The base of a 72 kg serving robot; everything bolts to it. Datum: its centre, x rearward, y sideways, mm.
- Castors, four M6 on a 48 square each: (-194, ±50), (-145, ±138), (150, ±132). One front castor may carry 353 N.
- Wheel suspension at y ±148.7: block at x -100, four M6 on 13 × 36; spring rod M8 at x 50; rubber stop M6 at x -55.
- Drive wheels 150 × 40 at y ±190 to ±230, axle 45 below the underside, rising 10.
- Deck posts, M8: (±95, ±108).
- Battery ties, M8: (120, ±86). Clips, M4 pairs 18 apart: (12.3, ±38.6), (227.7, ±38.6), (65, ±94.3).
- On radius 234: feet, M8, at 18, 115, 151, 180, 209, 245, 342°; skirt ring, M6, at 0, 60, 120, 156, 204, 240, 300°.
- Sensor bracket, M4: (-149, ±28). Cables: 50 hole at (-60, 0), 16 at (205, -94).
- Room inside the skirt: radius 260 at this height, but 251 at its hem, which is lowered past the base.
- 200 a year.

Nearly all of this is holes in one plane, so I laser-cut a flat disc and drill and tap the small holes in a jig. Aluminium 6061-T6 keeps it near 4.4 kg.

The thickness follows from the front castor. From (-194, 50) to the nearest post is 115 mm, so 353 N gives 41 N m. Over a 100 mm strip of 9.53 mm plate that is 27 MPa, far below yield. The same thickness gives the M8 ties more than one diameter of thread, so they need no nuts underneath.

The disc's radius is 247 mm. That leaves 8.5 mm of metal outside the M8 holes on 234 and lets the skirt's hem pass with 4 mm all round. A wheel raised by 10 mm cuts the underside over 133 mm, so each notch is 144 long. Its inner edge at 184 is 6 mm from the tyre.

The part in FreeCAD (millimetres):

```python
"""Chassis plate."""

import math

import FreeCAD as App
import Part
from FreeCAD import Vector

CLEAR = {3: 3.4, 4: 4.5, 5: 5.5, 6: 6.6, 8: 9}
CHASSIS_Z, CHASSIS_T, CHASSIS_R = 120, 9.53, 247
FLOOR = CHASSIS_Z + CHASSIS_T
WHEEL_NOTCH = (144, 184)  # length, inner edge
MOTOR_WAY, CHARGER_WAY = (-60, 0, 50), (205, -94, 16)  # cable holes: x, y, diameter
CASTORS = [(x, side * y) for x, y in ((-194, 50), (-145, 138), (150, 132)) for side in (-1, 1)]
CASTOR_HX = 48  # each castor's bolt holes apart, along x
CASTOR_HY = 48  # each castor's bolt holes apart, along y
SKID_CIRCLE, SKID_ANGLES = 234, (18, 115, 151, 180, 209, 245, 342)
RING_CIRCLE = 234
TAB_ANGLES = (0, 60, 120, 156, 204, 240, 300)
HANGER_SCREWS = [(-149, -28), (-149, 28)]
PIVOT_X = -100
SPRING_X = 50
BUFFER_X = -55
MOTOR_FACE = 136
ARM_T = 25.4
ARM_MID = MOTOR_FACE + ARM_T / 2
BLOCK_PITCH = (13, 36)
BATTERY = (181, 77, 167)
BATTERY_X = 120
BATTERY_Y = BATTERY[1] / 2 + 0.1
CLIP_PITCH = 18
CLIP_HOLE = 17
TIE_Y = 86
LOW_PILLARS = (190, 216)


def grid(dx, dy, x=0, y=0):
    return [(x + i * dx / 2, y + j * dy / 2) for i in (-1, 1) for j in (-1, 1)]


def spokes(radius, angles):
    return [(radius * math.cos(math.radians(angle)), radius * math.sin(math.radians(angle))) for angle in angles]


def clip_places():
    """Each clip's heel against the batteries, its foot pointing away."""
    ends = [(BATTERY_X + way * (BATTERY[0] / 2 + 0.2), side * BATTERY_Y, 90 - 90 * way) for way in (-1, 1) for side in (-1, 1)]
    flanks = [(BATTERY_X - 55, side * (2 * BATTERY_Y + 0.1), side * 90) for side in (-1, 1)]
    return [App.Placement(Vector(x, y, FLOOR), App.Rotation(Vector(0, 0, 1), angle)) for x, y, angle in ends + flanks]


RING_BOLTS, SKIDS = spokes(RING_CIRCLE, TAB_ANGLES), spokes(SKID_CIRCLE, SKID_ANGLES)
TIES = [(BATTERY_X, side * TIE_Y) for side in (-1, 1)]
CASTOR_BOLTS = [p for x, y in CASTORS for p in grid(CASTOR_HX, CASTOR_HY, x, y)]
BLOCK_BOLTS = [p for side in (-1, 1) for p in grid(*BLOCK_PITCH, PIVOT_X, side * ARM_MID)]
CLIP_BOLTS = [tuple(place.multVec(Vector(CLIP_HOLE, side * CLIP_PITCH / 2, 0)))[:2] for place in clip_places() for side in (-1, 1)]
CHASSIS_BOLTS = {8: grid(*LOW_PILLARS) + SKIDS + [(SPRING_X, side * ARM_MID) for side in (-1, 1)], 6: CASTOR_BOLTS + BLOCK_BOLTS + RING_BOLTS}
CHASSIS_TAPS = {8: TIES, 6: [(BUFFER_X, side * ARM_MID) for side in (-1, 1)], 4: CLIP_BOLTS + HANGER_SCREWS}


def holes(points, d):
    """Round holes through the plate, as solids to cut."""
    return [Part.makeCylinder(d / 2, CHASSIS_T + 2, Vector(x, y, -1)) for x, y in points]


# the cylinder's seam is turned to +y, where a wheel notch removes it
plate = Part.makeCylinder(CHASSIS_R, CHASSIS_T).rotated(Vector(0, 0, 0), Vector(0, 0, 1), 90)

cuts = []
for side in (-1, 1):
    corner = Vector(-WHEEL_NOTCH[0] / 2, side * (WHEEL_NOTCH[1] + 50) - 50, -1)
    notch = Part.makeBox(WHEEL_NOTCH[0], 100, CHASSIS_T + 2, corner)
    cuts.append(notch.makeFillet(8, [e for e in notch.Edges if e.BoundBox.ZLength > CHASSIS_T]))
for x, y, d in (MOTOR_WAY, CHARGER_WAY):
    cuts += holes([(x, y)], d)
for d, points in CHASSIS_BOLTS.items():
    cuts += holes(points, CLEAR[d])
for d, points in CHASSIS_TAPS.items():
    cuts += holes(points, d)

result = plate.cut(cuts)
Part.show(result)
```
